- Two of these, one above and one below, hold the two folding blades of a drone's propeller.
- Datum: rotor axis.
- Each blade swings on a screw with an 8 mm ground shoulder, 55 mm from the axis. The shoulder passes through both plates and must not rattle.
- The motor shaft's 20 mm head passes through the middle and centres the plate.
- Four M5 screws at 30 mm along and 14 mm across clamp both plates to the motor.
- Each blade pulls outward with about 4.7 kN, shared by the pair. Drive torque reaches 27 N m.
- Each blade must fold by 90° to either side.
- Chemical mist, sun. Eight in each craft, 24,000 a year.

With 24,000 a year of one flat shape, a compound die is the obvious tool: it pierces and blanks 4 mm 6061 sheet in one stroke. It also holds the holes true to each other, which matters for balance.

A pierced hole is too rough for a ground shoulder. The two pivot holes are therefore punched small, then drilled and reamed to 8 mm in a jig. The middle hole is 20.2 mm, for the shaft's head.

One plate carries 2,350 N at each end. That gives 2,350 / (8 x 4) = 73 MPa of bearing at the pivot. Across the middle hole, (52 - 20.2) x 4 = 127 mm² remain, or 18 MPa. Both are low for 6061-T6, which suits a load that returns with every flight.

The outline is 150 mm long, 52 mm wide in the middle and narrower at the ends, where only the pivot needs metal. The ends are rounded and reach 20 mm past the pivots. Tumbling breaks the edges before anodising.

The part in FreeCAD (millimetres):

```python
"""Hub plate. The blade bolt's shoulder passes right through both plates, and its nut is drawn tight against it; a disc spring sets the friction."""

import FreeCAD as App
import Part
from FreeCAD import Vector

CLEAR = {3: 3.4, 4: 4.5, 5: 5.5, 6: 6.6, 10: 10.5, 12: 12.5}
BOTH = (-1, 1)
SHAFT_HEAD_D = 20
PLATE_T = 4
PLATE_END_R = 20
PLATE_W = 52
PIVOT_X = 55
PIVOT_D = 8
TANG_R = 20
SLEEVE_D = 10
HUB_SCREWS = [(x * (PIVOT_X - TANG_R - SLEEVE_D / 2), y * 14) for x in BOTH for y in BOTH]  # their sleeves stop each blade at 90 degrees


def mirrored(half):
    """The corners of an outline that is symmetric about its first axis."""
    return [*half, *((c[0], -c[1], *c[2:]) for c in reversed(half) if c[1])]


HUB_PLATE = mirrored([(-PIVOT_X - PLATE_END_R, PLATE_END_R - 2, 16), (-30, PLATE_W / 2, 30), (30, PLATE_W / 2, 30), (PIVOT_X + PLATE_END_R, PLATE_END_R - 2, 16)])
HUB_HOLES = [(HUB_SCREWS, CLEAR[5]), ([(0, 0)], SHAFT_HEAD_D + 0.2), ([(x * PIVOT_X, 0) for x in BOTH], PIVOT_D)]

points = [Vector(x, y, 0) for x, y, radius in HUB_PLATE]
plate = Part.Face(Part.makePolygon(points + points[:1])).extrude(Vector(0, 0, PLATE_T))
for x, y, radius in HUB_PLATE:
    middle = Vector(x, y, PLATE_T / 2)
    corner = [e for e in plate.Edges if e.CenterOfMass.distanceToPoint(middle) < 0.01]
    plate = plate.makeFillet(radius, corner)

holes = [Part.makeCylinder(d / 2, PLATE_T + 2, Vector(x, y, -1)) for spots, d in HUB_HOLES for x, y in spots]
plate = plate.cut(Part.makeCompound(holes))

result = plate
Part.show(result)
```
